In each linear axis of a bench robot a toothed belt pulls a moving plate, and this jaw presses the belt against a clamp block hung from that plate; it must hold 60 N in service and 125 N at peak without slip. The belt is 15 mm wide, with round teeth at 3 mm pitch, 1.15 mm high, facing the jaw; from the belt's mid-width and the clamp's mid-length, the clamp is 36 mm long, with four M3 threads at ±12 mm along and ±10.5 mm across, and its face is level with the tooth roots, as the belt's back lies in a seat 15.4 mm wide and 1.1 mm deep. The returning belt run passes with its tooth tips 16 mm from those of the gripped run, the plate lies 14 mm above mid-width and the bed's floor 15 mm below, and 900 jaws are needed a year.

Friction alone would depend on screw torque, so the jaw holds the belt by its teeth. I mill it from 6061-T6, 36 x 27 x 5 mm, with twelve grooves at 3 mm pitch; at 125 N each tooth takes 10.4 N.

The grooves have a 1.25 mm radius and are 1.1 mm deep, slightly less than the tooth, so the screws squeeze the belt before the metal faces close. They run through the full height, which lets the cutter run out at both ends.

Four 3.4 mm clearance holes stand beside the belt, 1.3 mm clear of its edges. The screw heads sit on the jaw's back, and even with 3 mm heads 9 mm remains to the returning run. The top stops 0.5 mm short of the moving plate, so the jaw seats on the clamp and not on the plate.

CAD program (CadQuery, mm):

```python
"""Belt jaw. x runs along the belt from the clamp's mid-length, y from midway between the two belt runs toward the clamp,
and z from the bed's floor toward the moving plate; the belt's mid-width is at z = 15."""

import cadquery as cq

CLEAR = {3: 3.4, 4: 4.5, 5: 5.5, 6: 6.6}
CARRY_W = 29
TOOTH_PITCH = 3
BELT_W = 15
CLAMP_HALF = 18
CLAMP_LOW = 1.5
CLAMP_FACE = 9.2
JAW_BACK = 4.2
JAW_SCREW_U = 12
JAW_SCREW_W = 10.5
GROOVE_D = 2.5
GROOVE_DEEP = 1.1

GROOVES = [(k + 0.5) * TOOTH_PITCH for k in range(-CLAMP_HALF // TOOTH_PITCH, CLAMP_HALF // TOOTH_PITCH)]

grooves = (
    cq.Workplane("XY")
    .pushPoints([(u, CLAMP_FACE - GROOVE_DEEP + GROOVE_D / 2) for u in GROOVES])
    .circle(GROOVE_D / 2)
    .extrude(CARRY_W)
)

jaw = (
    cq.Workplane("XY", origin=(0, JAW_BACK, CLAMP_LOW))
    .box(2 * CLAMP_HALF, CLAMP_FACE - JAW_BACK, CARRY_W - 0.5 - CLAMP_LOW, centered=(True, False, False))
    .faces("<Y")
    .workplane(origin=(0, JAW_BACK, BELT_W))
    .rarray(2 * JAW_SCREW_U, 2 * JAW_SCREW_W, 2, 2)
    .hole(CLEAR[3])
    .cut(grooves)
)

result = jaw
```
